The shoulder pin of a toy robot arm runs through two upright supports. This note is for the left one.

Datum is the pin's axis: x forward, y up, and z outward from the arm's middle plane. The arm's side face turns at z = 10. The pin is 6.5 mm in diameter, and the underside of its 9.4 mm head sits at z = 17.5.

The support stands on a deck at y = −11.5, 2.5 mm thick. The deck has a slot from x −9.1 to 16.1 and z 10.1 to 13.3, and two 2.4 mm holes at x −15 and 21.8, z 13.1, for 2.2 mm tapping screws from below. A kerb 1.2 mm high stands on the deck at z = 16.3, from x −13 to 25.

When a lever is forced, the pin presses down and forward with up to 30 N. Children will also knock the arm sideways. We build 100,000 a year.

The load is small: 30 N on a bearing 6.7 mm wide and 7.3 mm long is 0.6 MPa, so ABS serves as its own bearing. What matters more is a stiff foot against sideways knocks.

I make it a shell with 1.6 mm walls, open toward the arm, so that one straight pull of the mould forms it. The inner face at z = 10.2 leaves the arm 0.2 mm. The foot runs from x −19 to 32, and its outside at z = 16 stays within the kerb. Above the kerb a raised panel goes out to z = 19 and gives the pin a longer bearing. A round recess 1.5 mm deep seats the pin's head.

A tongue 25 mm long and 3 mm thick drops 2.3 mm into the deck's slot and takes the push forward. Two blocks inside the shell hold the screws, 7.8 mm deep. A slide draws their holes, since they run across the mould's pull.

The part in FreeCAD (millimetres):

```python
"""Left cheek, the support on the arm's left. The pin's axis is the origin, x forward and y up; outward is -z here, so the brief's z = 10.2 lies at -10.2."""

import FreeCAD as App
import Part
from FreeCAD import Vector
from math import atan2, copysign, cos, degrees, pi, radians, sin, sqrt, tan

DRAFT, FINE = tan(radians(1)), tan(radians(0.6))  # walls; ribs, bosses and deep cores
WALL = 1.6
BASE_WALL = 2.5
PLAY = 0.2  # on the diameter of a running fit
BOSS = 4.4
PILOT = 1.7
SHOULDER = (-20.5, 67.5)  # the pin's axis: from the upright axis on which the deck turns, and above the surface that the robot stands on; the deck's TABLE_TOP is counted from that surface too
TABLE_TOP = 56
CHEEK_IN = 10.2
CHEEK_RIM = 16
CHEEK_OUT = 19
CHEEK_R = 19
CHEEK_TONGUE, CHEEK_SCREWS, CHEEK_MIDDLE = (-9, 16), (-15, 21.8), (CHEEK_IN + CHEEK_RIM) / 2  # a tongue in the deck, and two screws from below
SHOULDER_PIN = 6.5


def ring(x, y, r):
    """A node of an outline that wraps round a circle; a plain node is a corner (x, y)."""
    return (x, y, r)


def disc(x, y, d):
    return [ring(x, y, d / 2)]


def rect(x0, y0, x1, y1):
    return [(x0, y0), (x1, y0), (x1, y1), (x0, y1)]


def outline(nodes, z=0, inset=0):
    """The lines and arcs through the counterclockwise nodes at height z, moved inward by inset."""
    at, wrap = [complex(*n[:2]) for n in nodes], [n[2] if len(n) == 3 else 0 for n in nodes]
    ways = []
    for a, b, ra, rb in zip(at, at[1:] + at[:1], wrap, wrap[1:] + wrap[:1]):
        lean = (ra - rb) / abs(b - a)
        ways.append((b - a) / abs(b - a) * complex(sqrt(1 - lean * lean), lean))
    corners = []
    for p, r, u, v in zip(at, wrap, ways[-1:] + ways, ways):
        turn = atan2((v / u).imag, (v / u).real)
        if r:
            turn = turn % (2 * pi)
            points = [p - 1j * (r - inset) * u * complex(cos(turn * k), sin(turn * k)) for k in (0, 0.5, 1)]
        else:
            points = [p + u * complex(-tan(turn / 2), 1) * inset]
        corners.append([Vector(q.real, q.imag, z) for q in points])
    edges = []
    for c, after in zip(corners, corners[1:] + corners[:1]):
        if len(c) == 3:
            edges.append(Part.Arc(*c).toShape())
        edges.append(Part.LineSegment(c[-1], after[0]).toShape())
    return edges


def flank(a, b):
    """The plane or cone between two edges."""
    a0, a1 = [v.Point for v in a.Vertexes]
    b0, b1 = [v.Point for v in b.Vertexes]
    if isinstance(a.Curve, Part.Circle):
        angle = degrees(a.Length / a.Curve.Radius)
        return Part.LineSegment(a0, b0).toShape().revolve(a.Curve.Center, Vector(0, 0, 1), angle)
    return Part.Face(Part.makePolygon([a0, a1, b1, b0, a0]))


def lofted(nodes, levels):
    """A solid through the outline at each (z, inset)."""
    rims = [outline(nodes, z, inset) for z, inset in levels]
    faces = [flank(a, b) for low, high in zip(rims, rims[1:]) for a, b in zip(low, high)]
    faces += [Part.Face(Part.Wire(rims[0])), Part.Face(Part.Wire(rims[-1]))]
    shell = Part.Shell(faces)
    if shell.Volume < 0:
        shell.reverse()
    return Part.makeSolid(shell)


def drafted(nodes, z0, z1, edge=0, inset=0, slope=DRAFT):
    """The outline at z0, narrowing toward z1, where its edge is chamfered."""
    far = inset + slope * (abs(z1 - z0) - edge)
    if len(nodes) == 1:  # a disc, always without a chamfer; its seam lies toward the foot
        x, y, r = nodes[0]
        cone = Part.makeCone(r - inset, r - far, abs(z1 - z0), Vector(x, y, z0), Vector(0, 0, copysign(1, z1 - z0)))
        return cone.rotated(Vector(x, y, 0), Vector(0, 0, 1), -90 * copysign(1, z1 - z0))
    return lofted(nodes, [(z0, inset), *([(z1 - copysign(edge, z1 - z0), far)] if edge else []), (z1, far + edge)])


def pad(body, nodes, z0, z1, edge=0, inset=0, slope=DRAFT):
    return body.fuse(drafted(nodes, z0, z1, edge, inset, slope)).removeSplitter()


def pocket(body, nodes, z0, z1, edge=0, inset=0, slope=DRAFT):
    """A drafted hollow with its mouth at z0 and its floor at z1."""
    return body.cut(drafted(nodes, z0, z1, edge, inset, slope))


def hole(body, at, d, z0, z1):
    """A pin hole from z0 to z1; d at z1, and drafted."""
    return pocket(body, disc(*at, d + 2 * FINE * abs(z1 - z0)), z0, z1, slope=FINE)


def dent(body, nodes, z0, z1, wall=WALL):
    """A recess from the face at z0 down to z1, with the wall carried round behind it."""
    way = copysign(1, z1 - z0)
    body = pad(body, nodes, z0 + way * (wall - 0.2), z1 + way * wall, inset=-wall + 0.2)
    return pocket(body, nodes, z0 - way * 0.6, z1)


side = -1

foot = TABLE_TOP - SHOULDER[1]
plate = [(-CHEEK_R, foot), (32, foot), (32, foot + 3), (26.5, foot + 5.5), ring(0, 0, CHEEK_R - 0.1)]
middle = [(-14, foot + 2), (20, foot + 2), ring(0, 0, 14)]

body = drafted(plate, side * CHEEK_IN, side * CHEEK_RIM, 1)
body = pad(body, middle, side * (CHEEK_RIM - 1), side * CHEEK_OUT, 1.2)
body = pocket(body, plate[:1] + [(29.5, foot)] + plate[-1:], side * CHEEK_IN, side * (CHEEK_RIM - WALL), 0.4, WALL)
body = pocket(body, middle, side * CHEEK_IN, side * (CHEEK_OUT - WALL), 0.6, WALL + 0.1)
body = dent(body, disc(0, 0, 14), side * CHEEK_OUT, side * (CHEEK_OUT - 1.5))
body = pad(body, disc(0, 0, SHOULDER_PIN + 3.6), side * (CHEEK_OUT - 2), side * CHEEK_IN)
body = hole(body, (0, 0), SHOULDER_PIN + PLAY, side * CHEEK_OUT, side * CHEEK_IN)
for x in CHEEK_SCREWS:
    body = pad(body, rect(x - BOSS / 2 - 0.4, foot + 1, x + BOSS / 2 + 0.4, foot + 9.2), side * (CHEEK_RIM - 1.2), side * CHEEK_IN)
    r = PILOT / 2 + 4 * FINE
    body = body.cut(Part.makeCone(r, r - 7.8 * FINE, 7.8, Vector(x, foot, side * CHEEK_MIDDLE), Vector(0, 1, 0)))
tongue = Part.makeBox(
    CHEEK_TONGUE[1] - CHEEK_TONGUE[0], BASE_WALL + 0.3, 3,
    Vector(CHEEK_TONGUE[0], foot - BASE_WALL + 0.2, side * (CHEEK_IN + 3)),
)
body = body.fuse(tongue).removeSplitter()

result = body
Part.show(result)
```
